Where two rows of 6 mm balls make a half turn at the end of a guide block, this piece is the inner wall of both turns and passes grease to them. Take the origin on the block's flat steel end face, midway between the rows: the balls run round the upright axis there on a radius of 6.15 mm, 5 mm above and below, at 1.5 m/s and with some 0.3 N each. The plastic cap over it offers a half-round seat of radius 4.35 mm and about 16.8 mm long, and grease at up to 10 bar arrives at the upper end of this seat, through a 1.5 mm square groove in the cap that runs down along the steel face. Both rows must get the same share, and the ball passages flare to 6.8 mm at the steel. It works up to 80 °C; 200,000 are needed a year.

Balls slide past this wall all the time under little force, which suits acetal. At 200,000 a year it is injection moulded, parted at the flat back, with both ball grooves open along the pull. Only their flares widen towards the back; the back half of the mould forms these, so the parting line steps up about 0.5 mm round them.

- It is a half-round bar of radius 4.2 mm and length 16.6 mm, so it drops into the seat with 0.15 mm to spare on the radius, and steel and cap trap it without a fastener.
- The grooves have a radius of 3.2 mm, 0.2 mm more than the ball, and flare where they meet the steel.
- Grease runs down a 1.5 mm square channel in the back, through a hole in the middle and along a 1 mm deep branch to both grooves. The two ways from the middle are equally long.
- The piece is symmetrical about its middle, so it can't be fitted upside down.
- The gate's stub is sunk in a pocket of the land between the grooves.

The model, in FreeCAD:

```python
"""Turn piece. A half-round bar about y, grooved for both rows; grease runs down its back, through its middle, and equally far to each turn."""

import FreeCAD as App
import Part
from FreeCAD import Vector
from math import radians, tan

GATE_POCKET, GATE_ROOM = 2.5, 0.7  # width and depth of a pocket that sinks the stub of a gate
BALL = 6
PASSAGE, PASSAGE_MOUTH, FUNNEL = 6.4, 6.8, 1.2  # steel and plastic both flare where a passage crosses their joint
ROW_X, RETURN_X, ROW_Z, ROW_PITCH = 13.5, 25.8, 10.5, 10
ROWS = (ROW_Z - ROW_PITCH / 2, ROW_Z + ROW_PITCH / 2)
TURN_R = (RETURN_X - ROW_X) / 2
DUCT = 1.5
GUIDE_R, GUIDE_L, GUIDE_TAPER, BRANCH_DEPTH = 4.2, 16.6, 2, 1
SIDES = (1, -1)


def box(length, width, height, x=0, z=0):
    """A box centred on (x, 0) that stands on height z."""
    return Part.makeBox(length, width, height, Vector(x - length / 2, -width / 2, z))


def funnels():
    """The flared mouths of both turns."""
    mouths = [
        Part.makeCone(PASSAGE_MOUTH / 2, BALL / 2, FUNNEL, Vector(TURN_R, side * ROW_PITCH / 2, 0))
        for side in SIDES
    ]
    return mouths + [mouth.rotated(Vector(0, 0, 0), Vector(0, 0, 1), 180) for mouth in mouths]


end = GUIDE_L / 2 - GUIDE_R * tan(radians(GUIDE_TAPER))
profile = Part.Face(Part.makePolygon([
    Vector(0, -GUIDE_L / 2, 0),
    Vector(GUIDE_R, -end, 0),
    Vector(GUIDE_R, end, 0),
    Vector(0, GUIDE_L / 2, 0),
    Vector(0, -GUIDE_L / 2, 0),
]))
for z in ROWS:
    groove = Part.makeCircle(PASSAGE / 2, Vector(TURN_R, z - ROW_Z, 0))
    profile = profile.cut(Part.Face(Part.Wire(groove)))
piece = profile.Faces[0].revolve(Vector(0, 0, 0), Vector(0, -1, 0), 180)

for mouth in funnels():
    piece = piece.cut(mouth)
piece = piece.cut(box(DUCT, GUIDE_L, DUCT))
piece = piece.cut(box(DUCT, DUCT, GUIDE_R))
for side in SIDES:
    piece = piece.cut(box(2 * GATE_ROOM, GATE_POCKET, GUIDE_R, x=side * GUIDE_R))
piece = piece.cut(box(DUCT, ROW_PITCH, 2 * BRANCH_DEPTH, z=GUIDE_R - BRANCH_DEPTH))

result = piece.removeSplitter()
Part.show(result)
```
